Yearly need: 80,000. This is the heel wheel on which a table-top robot of about 175 g is pushed around by a child. Two wheels share the weight, so each carries about 0.9 N, at walking-finger speeds, on dry or slightly wet tables.

Take the axle's centre as datum.
- The table is 11.3 mm below it.
- The axle is a fixed plastic pin, 4 mm at its inner root and tapering by 0.6° a side toward its outer tip.
- The faces on either side of the wheel are 6.4 mm apart.
- The robot's sole has a slot for the wheel, 7.2 mm wide, whose front end is 12.2 mm ahead of the axle.

It must turn freely without oil.

Axle height settles the diameter at 22.6 mm. The 6.4 mm space settles the width at 6 mm, with 0.2 mm free on each side.

At 0.9 N a plain hole on the plastic pin is enough: 0.9 / (4 × 6) = 0.04 MPa. The wheel is injection moulded in ABS in one piece, with no tyre or bush.

The bore is 4.25 mm at the inner face and narrows by 0.6° a side, like the axle. The play therefore stays at 0.25 mm along the whole length. The wheel has to go on with its wide end first, and a lead-in marks that end.

The mould parts on the middle of the tread. The tread is widest there and its edges are rounded to about 1.5 mm (the program cuts its 2 mm back to fit the rim's short sides), so both halves release. Three spokes, 1.8 mm wide and 3.6 mm deep, join the rim to a 7 mm hub and save a solid disc's plastic and cooling time.

CAD program (FreeCAD, mm):

```python
"""Wheel. Its axle's tip is toward +z."""

import math
import FreeCAD as App
import Part
from FreeCAD import Vector

DRAFT, PIN_DRAFT = 1.0, 0.6
PLAY = 0.25
LEAD_IN = 0.3
WHEEL_D, WHEEL_WIDTH, AXLE = 22.6, 6, 4


def tan(degrees):
    return math.tan(math.radians(degrees))


def bar(a, b, width, height, inset=0):
    """The outline of a straight bar from a to b."""
    x1, x2, y = a + inset, b - inset, width / 2 - inset
    return Part.makePolygon([Vector(x1, -y, height), Vector(x2, -y, height), Vector(x2, y, height), Vector(x1, y, height), Vector(x1, -y, height)])


def outline(points):
    """A closed wire with rounded corners; points: (radius, height, corner radius)."""
    corners = [Vector(p[0], 0, p[1]) for p in points]
    count = len(corners)
    runs = []
    for k, (corner, point) in enumerate(zip(corners, points)):
        if len(point) < 3:
            runs.append([corner])
            continue
        before, after = corners[k - 1] - corner, corners[(k + 1) % count] - corner
        turn = math.pi - before.getAngle(after)
        leg = min(point[2] * math.tan(turn / 2), 0.48 * before.Length, 0.48 * after.Length)
        before.normalize()
        after.normalize()
        middle = before + after
        middle.normalize()
        crown = corner + middle * (leg * math.tan(turn / 4))
        runs.append([corner + before * leg, crown, corner + after * leg])
    edges = []
    for run, following in zip(runs, runs[1:] + runs[:1]):
        if len(run) == 3:
            edges.append(Part.Arc(*run).toShape())
        edges.append(Part.LineSegment(run[-1], following[0]).toShape())
    return Part.Wire(edges)


def slab(a, b, width, low, parting, high):
    """An extrusion drafted both ways from its parting."""
    lower, upper = [
        Part.makeLoft([bar(a, b, width, parting), bar(a, b, width, end, tan(DRAFT) * abs(end - parting))], True, True)
        for end in (low, high)
    ]
    return lower.fuse(upper)


def barrel(d, low, parting, high):
    """A boss drafted both ways from its parting."""
    below, above = parting - low, high - parting
    lower = Part.makeCone(d / 2 - tan(DRAFT) * below, d / 2, below, Vector(0, 0, low))
    upper = Part.makeCone(d / 2, d / 2 - tan(DRAFT) * above, above, Vector(0, 0, parting))
    return lower.fuse(upper)


def socket(d, mouth, floor, lead_in=LEAD_IN):
    """A drafted hole with a lead-in at its mouth."""
    depth, slope = floor - mouth, tan(PIN_DRAFT)
    neck = d / 2 - slope * lead_in
    entry = Part.makeCone(d / 2 + lead_in, neck, lead_in, Vector(0, 0, mouth))
    bore = Part.makeCone(neck, d / 2 - slope * depth, depth - lead_in, Vector(0, 0, mouth + lead_in))
    return entry.fuse(bore)


def bearing(d, mouth, floor):
    """A hole in which a pin of size d runs."""
    return socket(d + PLAY, mouth, floor)


half, rim = WHEEL_WIDTH / 2, WHEEL_D / 2
profile = outline([(rim - 3.4, 0), (rim - 3.1, -half, 1), (rim - 0.2, -half, 2), (rim, 0), (rim - 0.2, half, 2), (rim - 3.1, half, 1)])
part = Part.Face(profile).revolve(Vector(0, 0, 0), Vector(0, 0, 1), 360)
hub = barrel(7, -half, 0, half)
arm = slab(2.6, rim - 2.5, 1.8, -1.8, 0, 1.8)
arms = [arm.rotated(Vector(0, 0, 0), Vector(0, 0, 1), 120 * k + 30) for k in range(3)]
part = part.multiFuse([hub] + arms).removeSplitter()
part = part.cut(bearing(AXLE, -half, half))

result = part
Part.show(result)
```
